A robot's forearm tube turns in the end of its elbow housing, and this piece carries the tube's front bearing and seal. The housing's end face is the datum: Ø122, with a Ø100 spigot 4 mm high and eight M4 threads on a 111 mm circle. Ahead of it, on the tube's Ø80 journal, a ball bearing 80 × 100 × 10 mm has to lie from 23 to 33 mm, followed by a shaft seal 80 × 95 × 5 mm. From 39.5 mm on the tube is Ø90. For setting the joint's zero, a 4 mm gauge key lies in a groove of that tube and must find a matching place here; at zero the groove stands midway between two of the M4 threads. The bearing may load the piece with 5.3 kN radially. It gets warm, and meets spatter. Make 300 a year.

The bearing has to stay in line with the housing, so one Ø100.04 bore takes both the housing's spigot and the bearing's ring, and is cut in one pass. The 0.02 mm all round the ring is for retaining compound. The seal's seat, 95 mm in diameter, is turned in the same chucking.

I turn it from S355 tube. Steel expands like the bearing's ring, so the fit holds when the joint is warm.

The outside is Ø122 like the housing, then slopes down to Ø96 at the nose, 42 mm ahead of the datum. The nose clears the Ø90 tube by 0.7 mm.

Eight M4 screws sit in Ø8 pockets. The radial load tilts the joint with 5.3 kN × 28 mm = 148 N·m, or about 670 N on the worst screw. The pockets leave 1.5 mm of wall beside the bearing's bore and about 1 mm on the outside, where they open into the slope. A notch 4 mm wide in the nose takes the gauge key.

CAD program (FreeCAD, mm):

```python
"""Roll collar. z runs forward along the tube, and the housing's end face lies at z = 190."""

import FreeCAD as App
import Part
from FreeCAD import Vector
from math import cos, radians, sin, tan

CLEAR = {3: 3.4, 4: 4.5, 5: 5.5, 6: 6.6, 8: 9, 10: 11, 12: 13, 14: 15.5, 32: 32.5}
SINK = {3: 6.5, 4: 8, 5: 10, 6: 11, 10: 17, 14: 23}
BOND = 0.02  # room all round a bearing for its retaining compound


def polar(r, angle):
    return r * cos(radians(angle)), r * sin(radians(angle))


def ring(pcd, count, start=0):
    return [polar(pcd / 2, start + 360 * k / count) for k in range(count)]


ZERO_KEY = 4
BARREL_END = 190
COLLAR_PCD = 111
TUBE_R = 45
COLLAR_END = 232
ROLL_BEARING, ROLL_SEAL = (80, 100, 10), (80, 95, 5)  # bore, outside, width
COLLAR_SEAT, COLLAR_SHOULDER = ROLL_BEARING[1] / 2 + BOND, 223
SEAL_FLOOR = COLLAR_SHOULDER + 0.5 + ROLL_SEAL[2]
COLLAR_OUT = [(61, BARREL_END, -0.6), (60.5, 221, 3), (48, COLLAR_END)]
COLLAR_IN = [(COLLAR_SEAT, BARREL_END, -0.5), (COLLAR_SEAT, COLLAR_SHOULDER), (ROLL_SEAL[1] / 2, COLLAR_SHOULDER, -0.5), (ROLL_SEAL[1] / 2, SEAL_FLOOR), (TUBE_R + 0.7, SEAL_FLOOR), (TUBE_R + 0.7, COLLAR_END, -0.5)]
COLLAR_SUNK = (SINK[4], 15)  # counterbore: diameter, depth
ROLL_SLOT_DEPTH = 2.5


def figure(corners):
    """A polygon. A third number rounds that corner, or chamfers it if negative."""
    points = [Vector(c[0], 0, c[1]) for c in corners]
    bends = []
    for i, corner in enumerate(corners):
        p = points[i]
        if len(corner) == 2:
            bends.append([p])
            continue
        size = corner[2]
        a = (points[i - 1] - p).normalize()
        b = (points[(i + 1) % len(points)] - p).normalize()
        if size > 0:
            half = a.getAngle(b) / 2
            reach = size / tan(half)
            middle = p + (a + b).normalize() * (size / sin(half) - size)
            bends.append([p + a * reach, middle, p + b * reach])
        else:
            bends.append([p + a * -size, p + b * -size])

    edges = []
    for i, bend in enumerate(bends):
        if len(bend) == 3:
            edges.append(Part.Arc(*bend).toShape())
        elif len(bend) == 2:
            edges.append(Part.LineSegment(*bend).toShape())
        edges.append(Part.LineSegment(bend[-1], bends[(i + 1) % len(bends)][0]).toShape())
    return Part.Face(Part.Wire(edges))


def turned(corners):
    """Revolves a half section of (radius, height) about the z axis."""
    return figure(corners).revolve(Vector(0, 0, 0), Vector(0, 0, 1), 360)


def collar_holes():
    tools = []
    for x, y in ring(COLLAR_PCD, 8, 22.5):
        drill = Part.makeCylinder(CLEAR[4] / 2, COLLAR_END - BARREL_END, Vector(x, y, BARREL_END))
        sink = Part.makeCylinder(COLLAR_SUNK[0] / 2, COLLAR_SUNK[1], Vector(x, y, COLLAR_END - COLLAR_SUNK[1]))
        tools.append(drill.fuse(sink))
    return tools


def collar_notch():
    return Part.makeBox(ZERO_KEY, 14, ROLL_SLOT_DEPTH, Vector(-ZERO_KEY / 2, TUBE_R + 3 - 14 / 2, COLLAR_END - ROLL_SLOT_DEPTH))


collar = turned(COLLAR_OUT + COLLAR_IN[::-1])
collar = collar.cut(collar_holes())
collar = collar.cut(collar_notch())

result = collar
Part.show(result)
```
